Please design the jet nozzle for a pool cleaner; there are two, so 40,000 a year. It must let 3.6 litres of water a second out at about 2 m/s, and carry a lid that shuts when the flow reverses.

Datum: the shell's wall and the nozzle's axis. The wall's opening is 48 mm wide and 51.8 high, centred 3.2 mm below the axis. A collar on the wall has a 60.3 mm bore and is 10 mm high. At its bottom is a pocket, 3.1 mm deep from the wall and reaching 31.8 mm from the axis, entered by an 8.4 mm slot 20 degrees round. At its top an M4 screw points inward, 5.7 mm from the wall.

The lid lies flat at 24 mm out; its skirt, 52.4 mm inside, reaches back 2 mm. It hinges on a 2 x 20 mm pin, 32.5 above the axis and 22.5 out, with a knuckle 12.4 mm wide. Open at 80 degrees, its tail lands on a plane 30 above the axis, 16.5 out. Suction presses the shut lid with up to 10 N.

A flow of 3.6 litres a second at 2 m/s needs 1,800 mm², so the mouth is 48 mm across. The bore narrows to it from 52.8 mm. The back face is flat out to a radius of 29.4 mm, because the wall's opening reaches 29.1 below the axis.

ABS, injection moulded, is stiff enough for 10 N. The body is 60 mm across inside the collar, with a shoulder 0.5 mm clear of its top. A lug 8 mm wide and 2.5 mm thick drops down the slot and turns into the pocket. Opposite it the screw's tip stands in a dimple 1.5 mm deep, which stops the nozzle turning back.

The lid shuts on a flat ring round the mouth, inside its skirt. Two lugs hold the hinge pin on both sides of the knuckle. Between them a flat pad takes the open lid's tail, so the lid stops on a face and not on its pin. Slides form the lugs with their holes, the dimple and the top of the bayonet lug.

The part in CadQuery (millimetres):

```python
"""Nozzle. -X is up."""

import math
import cadquery as cq

DRAFT = 0.6
FAR = 260  # a cut this long passes through everything
COLLAR_H = 10
KNOB_Z = 5.7
KNOB_DIMPLE = (4.4, 1.5)
NOZZLE_R, NOZZLE_L, NOZZLE_BORE, MOUTH_R = 30, 24, (26.4, 24), 25.8
LID_HINGE, LID_KNUCKLE, LID_LUG_Y = (-32.5, 22.5), 2.8, (6.5, 10)
LID_PIN = (2, 20)
LID_STOP_X = -30
LID_STOP_Z = (15, 19.3)
BAYONET = (31.6, 8)
BAYONET_Z = (0.5, 3)


def lean(depth, angle=DRAFT):
    """How far a face at that angle runs out over the depth."""
    return depth * math.tan(math.radians(angle))


def mirrored(points):
    """A closed outline from its right half."""
    return [*points, *[(-u, v) for u, v in reversed(points) if u]]


def between_lugs():
    """The drafted gap that the lid's knuckle swings in."""
    top = LID_HINGE[1] + LID_KNUCKLE
    outline = mirrored([(LID_LUG_Y[0] - lean(top - z), z) for z in (0, top + 3)])
    return cq.Workplane("YZ").polyline(outline).close().extrude(-FAR)


waist = COLLAR_H + 0.5
lugs = (
    cq.Workplane("XZ")
    .polyline([
        (-NOZZLE_R + 3.6, waist + 1.5),
        (-NOZZLE_R - 1, waist + 1.5),
        (LID_HINGE[0] - LID_KNUCKLE, LID_HINGE[1] - 0.4),
        LID_HINGE,
        (LID_HINGE[0] + LID_KNUCKLE, LID_HINGE[1] - 0.4),
        (-NOZZLE_R + 3.6, 20),
    ])
    .close()
    .extrude(LID_LUG_Y[1], both=True)
    .union(cq.Workplane("XZ").moveTo(*LID_HINGE).circle(LID_KNUCKLE).extrude(LID_LUG_Y[1], both=True))
    .cut(between_lugs())
)

nozzle = (
    cq.Workplane("XZ")
    .polyline([
        (NOZZLE_R - 1.6, 19),
        (NOZZLE_R - 1.65, 21.3),
        (MOUTH_R + 0.6, 21.5),
        (MOUTH_R, NOZZLE_L),
        (NOZZLE_BORE[1], NOZZLE_L),
        (NOZZLE_BORE[1] + 0.1, 20),
        (NOZZLE_BORE[0] - 0.2, waist),
        (NOZZLE_BORE[0], 1),
        (NOZZLE_BORE[0] + 0.8, 0),
        (NOZZLE_R - 0.6, 0),
        (NOZZLE_R - lean(waist), 0.5),
        (NOZZLE_R, waist),
        (NOZZLE_R + 0.8, waist),
    ])
    .threePointArc((NOZZLE_R + 0.4, 14.8), (NOZZLE_R - 0.8, 18.8))
    .close()
    .revolve(360, (0, 0), (0, 1))
)

# The bayonet's lug
bayonet = (
    cq.Workplane("XY", origin=(0, 0, BAYONET_Z[0]))
    .circle(BAYONET[0])
    .circle(NOZZLE_R - 1)
    .extrude(BAYONET_Z[1] - BAYONET_Z[0])
    .intersect(cq.Workplane("XY").box(FAR, BAYONET[1], FAR, centered=(False, True, True)))
)
nozzle = nozzle.union(bayonet)

# Opposite the lug the knob's tip stands in a dimple, which keeps the bayonet from turning
dimple = (
    cq.Workplane("YZ", origin=(KNOB_DIMPLE[1] - NOZZLE_R, 0, KNOB_Z))
    .circle(KNOB_DIMPLE[0] / 2)
    .extrude(-3)
)
nozzle = nozzle.cut(dimple)

# A flat seat for the tail of the open lid
seat = (
    cq.Workplane("XY", origin=(LID_STOP_X, 0, LID_STOP_Z[0]))
    .box(3, 2 * LID_LUG_Y[0], LID_STOP_Z[1] - LID_STOP_Z[0], centered=(False, True, False))
)
pin = cq.Workplane("XZ").moveTo(*LID_HINGE).circle(LID_PIN[0] / 2).extrude(FAR / 2, both=True)

result = nozzle.union(seat).union(lugs).cut(pin)
```
